We need the part that centres our valve actuator on an ISO 5211 F03 valve. Take the actuator's underside as datum. Above it is a round recess, 25.00 mm across and 2 mm deep, where the part must stay put without screws. Below it, the valve has a recess for a 25 f8 spigot standing 2 mm out.

The drive shaft turns in the middle. Its collar is 21.5 mm across and ends 0.2 mm above the datum, and it must not rub. Fluid that leaks past the valve's stem must not be trapped inside the part. The valve's screws carry the torque, so this part only locates. Plant rooms are damp. We build 6,000 actuators a year, with one in each.

The part is a plain ring with two fits on one outside diameter, so it is turned and parted from 6061-T6 bar, then anodised against the damp.

It is 4 mm high, 2 mm for each recess. The upper half is 25.05 mm across, 0.05 mm tight in the body, so it needs no fastening. The lower half is 24.96 mm, inside the f8 band. 

The bore is 22.4 mm, which clears the turning collar by 0.45 mm all round and leaves a wall of about 1.3 mm. That is enough for a part that only locates. A notch 6 mm wide and 2.5 mm deep crosses the rim at the valve's end to let leaked fluid out. At 1.5 mm deep it would stop 0.5 mm below the datum and face the wall of the valve's recess, which leaves the fluid a gap of only about 0.02 mm; at 2 mm wide it would pass between the flutes. As it is, it reaches 0.5 mm above the datum and opens into two of the 0.5 mm deep flutes that run along the actuator's underside and out past the valve, centred 2.6 mm to either side of the middle. The ring must be pressed in with its notch facing along them; 1.5 mm of its height remains above the notch.

The model, in build123d:

```python
"""Centring ring. ISO 5211 F03 spigot."""

from build123d import *

COUNTERSINK = 0.3
SPIGOT_D, SPIGOT_BORE, SPIGOT_SUNK, SPIGOT_PROUD = 25, 22.4, 2, 2
SPIGOT_PRESS, SPIGOT_PLAY = 0.05, 0.04  # tight in the body; 25 f8 in the valve
DRAIN_WIDTH, DRAIN_DEPTH = 6, 2.5  # across the ring's rim, and up into two flutes of the actuator's underside


def outline(corners, plane=Plane.XY):
    """A closed outline through (u, v) or (u, v, corner radius)."""
    with BuildSketch() as shape:
        with BuildLine():
            Polyline([c[:2] for c in corners], close=True)
        make_face()
        for u, v, r in (c for c in corners if len(c) == 3):
            fillet(shape.vertices().sort_by_distance((u, v, 0))[0], r)
    return plane * shape.sketch


def turned(corners):
    """The solid of revolution about z of an outline in (radius, z)."""
    with BuildPart() as solid:
        revolve(outline(corners, Plane.XZ), Axis.Z)
    return solid.part


def spigot_profile():
    """The centring ring's outside, in (radius, z) from the valve's end."""
    free, tight, edge = (SPIGOT_D - SPIGOT_PLAY) / 2, (SPIGOT_D + SPIGOT_PRESS) / 2, COUNTERSINK
    top = SPIGOT_PROUD + SPIGOT_SUNK
    return [(free - edge, 0), (free, edge), (free, SPIGOT_PROUD), (tight, SPIGOT_PROUD + 0.2), (tight, top - edge), (tight - edge, top)]


blank = turned([(SPIGOT_BORE / 2, 0), *spigot_profile(), (SPIGOT_BORE / 2, SPIGOT_PROUD + SPIGOT_SUNK)])
with BuildPart() as ring:
    add(blank)
    Box(DRAIN_WIDTH, SPIGOT_D, DRAIN_DEPTH, align=(Align.CENTER, Align.MAX, Align.MIN), mode=Mode.SUBTRACT)

result = ring.part
```
